Behind a robot's elbow lie motors and loose wiring, all sealed in themselves. This part shields their left half from knocks and splashes. Origin: the elbow axis at the robot's middle; x forward, y left, z up.

- Motor across the elbow: 90 mm square, centre x −66, z −35, from y 0 to 146. Behind its 11 mm flange, its four corners are cut back 15.5 mm each way. Its wires reach y 170.
- Two motors 72 mm square run back from x 58 to −76, centres at y 59, z 53 and y 49, z 159. Wires behind them reach x −128.
- M5 threads: in the gear case's rear face x = 58 at y 97, z 180; in a plate's left face y = 0 at x 0, z −125 and x −140, z −30; in the case's left face y = 108 at x 76, z 46.
- A right-hand cover ends at y = −0.4.
- From x 58 forward the gear case fills the room up to y 108, and down to z −26. A lamp's thin lead runs out forward close under it.
- Must not feed a fire; comes off for service.
- 1,500 a year.

At 1,500 a year a mould pays for a large hollow shape that would take many bends and welds in sheet. PC-ABS of grade V0 is tough and puts itself out.

The cover is a faceted shell with 3 mm walls and 7 mm edge radii. It opens to the right at y = 0, and its faces lean so that it draws off the core sideways.

Two volumes make it up. The hood covers the two rear motors and ends at x −138, behind their wires. The bulge goes round the cross motor to y 186, which leaves 37 mm inside for plugs and wires beyond the motor's end.

Four screws hold it. The two on the plate go through 4 mm ears, and the one on the case's side sits in a well with a 3 mm floor. The hole for the rear-face screw is a slot open to the side, so the mould needs no slide there.

The model, in CadQuery:

```python
"""Left elbow cover."""

import math
import cadquery as cq

FRONT = (1, 0, 0)
LEFT = (0, 1, 0)
RIGHT = (0, -1, 0)
DRAFT = 1
CLEAR = 5.5
ELBOW_LEFT = 108
CASE_REAR = 58
COVER_WALL, COVER_EDGE, COVER_REAR = 3, 7, -138
COVER_SCREWS, NOSE_SCREW, EAR_SCREWS = [(97, 180)], (76, 46), [(0, -125), (-140, -30)]
LEFT_HOOD = [((58, 108, 0), (-1, 30, 0)), ((58, 104, 191), (-6, 74, 68)), ((58, 0, 237), (-12, 3, 100)), ((COVER_REAR, 0, 0), (-30, 1, 0)), ((-122, 102, 0), (-1, 1, 0)), ((COVER_REAR, 0, 196), (-20, 1, 20)),
             ((0, 0, 30), (0, 1, -30)), ((80, 0, 0), FRONT), ((0, -20, 0), RIGHT)]
BULGE = [((0, 186, 0), LEFT), ((0, 108, 66), (5, 33, 100)), ((20, 186, 22), (37, 98, 100)), ((20, 186, 22), (70, 100, -7)), ((92, 108, 0), (20, 1, 0)), ((0, 0, -118), (0, 5, -100)), ((10, 186, -84), (0, 6, -10)),
         ((-100, 150, -85), (-33, 6, -100)), ((-86, 186, -52), (-36, 100, -93)), ((-132, 0, 0), (-10, 1, 0)), ((-86, 186, -52), (-100, 95, -15)), ((0, -20, 0), RIGHT)]
COVER_MOUTH = -31  # the height of the edge under the gear case, where a lamp's lead comes out
HOOD_RECESS = (130, 34, 8, (-38, 213))


def polar(r, angle, centre=(0, 0)):
    return centre[0] + r * math.cos(math.radians(angle)), centre[1] + r * math.sin(math.radians(angle))


def belted(base, circles, grow=0):
    """The string drawn on base round circles (u, v, r), which are listed anticlockwise."""
    ways = []
    for a, b in zip(circles, circles[1:] + circles[:1]):
        ways.append(math.degrees(math.atan2(b[1] - a[1], b[0] - a[0]) - math.acos((a[2] - b[2]) / math.dist(a[:2], b[:2]))))
    wire = base.moveTo(*polar(circles[0][2] + grow, ways[-1], circles[0]))
    for k, c in enumerate(circles):
        r = c[2] + grow
        sweep = (ways[k] - ways[k - 1]) % 360
        if k:
            wire = wire.lineTo(*polar(r, ways[k - 1], c))
        wire = wire.threePointArc(polar(r, ways[k - 1] + sweep / 2, c), polar(r, ways[k], c))
    return wire.close()


def oblong(length, width, radius, centre=(0, 0)):
    """The corner circles of a rounded rectangle."""
    return [(centre[0] + a * (length / 2 - radius), centre[1] + b * (width / 2 - radius), radius) for a, b in ((1, -1), (1, 1), (-1, 1), (-1, -1))]


def drafted(circles, base, height, draft=DRAFT):
    """A belted outline raised from base, leaning in by draft."""
    ends = [belted(base.workplane(offset=h), circles, -abs(h) * math.tan(math.radians(draft))).val() for h in (0, height)]
    return cq.Workplane(obj=cq.Solid.makeLoft(ends, True))


def side_plane(y):
    """The plane across y in which u is x and v is z; it looks to the right."""
    return cq.Workplane("XZ", origin=(0, y, 0))


def beyond(point, way, offset=0):
    """All the space on the outer side of a plane."""
    plane = cq.Plane(origin=point, normal=way)
    return cq.Workplane(plane).workplane(offset=offset).rect(2400, 2400).extrude(2400)


def faceted(facets, inset):
    """The body behind facets (a point, the outward direction), moved in by inset, with its edges rounded."""
    core = cq.Workplane().box(800, 800, 800)
    for point, way in facets:
        core = core.cut(beyond(point, way, -COVER_EDGE))
    hollow = core.solids().val().shell(None, COVER_EDGE - inset)
    skin = max(hollow.Shells(), key=lambda s: s.BoundingBox().DiagonalLength)
    return cq.Workplane(obj=cq.Solid.makeSolid(skin))


def scallop(y, z, wall):
    """The pocket of a screw along x, open to the side; with a wall, it runs out past the cover's front."""
    corners = oblong(40 + 3 * wall, 13 + 2 * wall, 3 + wall, (CASE_REAR - 24 + wall / 2, z))
    pocket = drafted(corners, side_plane(y - 6.5 - wall), -40, -2)
    return pocket.faces("<Y").edges().fillet(COVER_WALL / 2 + wall)


def screw_slot(y, z):
    base = cq.Workplane("YZ", origin=(CASE_REAR - 6, 0, 0))
    return belted(base, [(y, z, CLEAR / 2), (y + 30, z, CLEAR / 2 + 0.6)]).extrude(8)


def cover_body(inset):
    """The outside of the cover, or with an inset the room in it."""
    hood = faceted(LEFT_HOOD, inset)
    body = hood.cut(beyond((CASE_REAR, 0, 0), FRONT)).union(faceted(BULGE, inset))
    body = body.cut(
        side_plane(ELBOW_LEFT)
        .polyline([(CASE_REAR, COVER_MOUTH), (150, COVER_MOUTH), (150, 150), (CASE_REAR, 150)])
        .close()
        .extrude(200)
    )
    x, z = NOSE_SCREW
    nose = cq.Solid.makeCone(5.5 + inset, 7.5 + inset, 67 + inset, cq.Vector(x, ELBOW_LEFT + 3 - inset, z), cq.Vector(*LEFT))
    body = body.cut(cq.Workplane(obj=nose))
    if not inset:
        recess = drafted(oblong(*HOOD_RECESS), side_plane(40), -80, -2)
        body = body.cut(recess.intersect(beyond(*LEFT_HOOD[1], -0.8)))
    body = body.cut(beyond((0, 0, 0), RIGHT))
    for y, z in COVER_SCREWS:
        pocket = scallop(y, z, 0.8 * inset)
        body = body.cut(pocket)
        if inset:  # round where the pocket stands on the wall
            skins = [pocket.val().Shells()[0], hood.val().Shells()[0]]

            def on_both(edge):
                middle = cq.Vertex.makeVertex(*edge.positionAt(0.5).toTuple())
                return all(skin.distance(middle) < 0.001 for skin in skins)

            body = body.edges().filter(on_both).fillet(COVER_WALL / 2)
    return body


cover = cover_body(0)

# Flat on the face of the elbow's plate.
for (x, z), (a, b) in zip(EAR_SCREWS, ((0, -1), (-1, 0))):
    cover = cover.union(drafted([(x, z, 7), (x - 8 * a, z - 8 * b, 7)], side_plane(0), -4))

cover = cover.cut(cover_body(COVER_WALL))

for y, z in COVER_SCREWS:
    cover = cover.cut(screw_slot(y, z))
cover = cover.cut(side_plane(0).pushPoints(EAR_SCREWS).circle(CLEAR / 2).extrude(-4))
cover = cover.cut(side_plane(ELBOW_LEFT).pushPoints([NOSE_SCREW]).circle(CLEAR / 2).extrude(-4))

result = cover
```
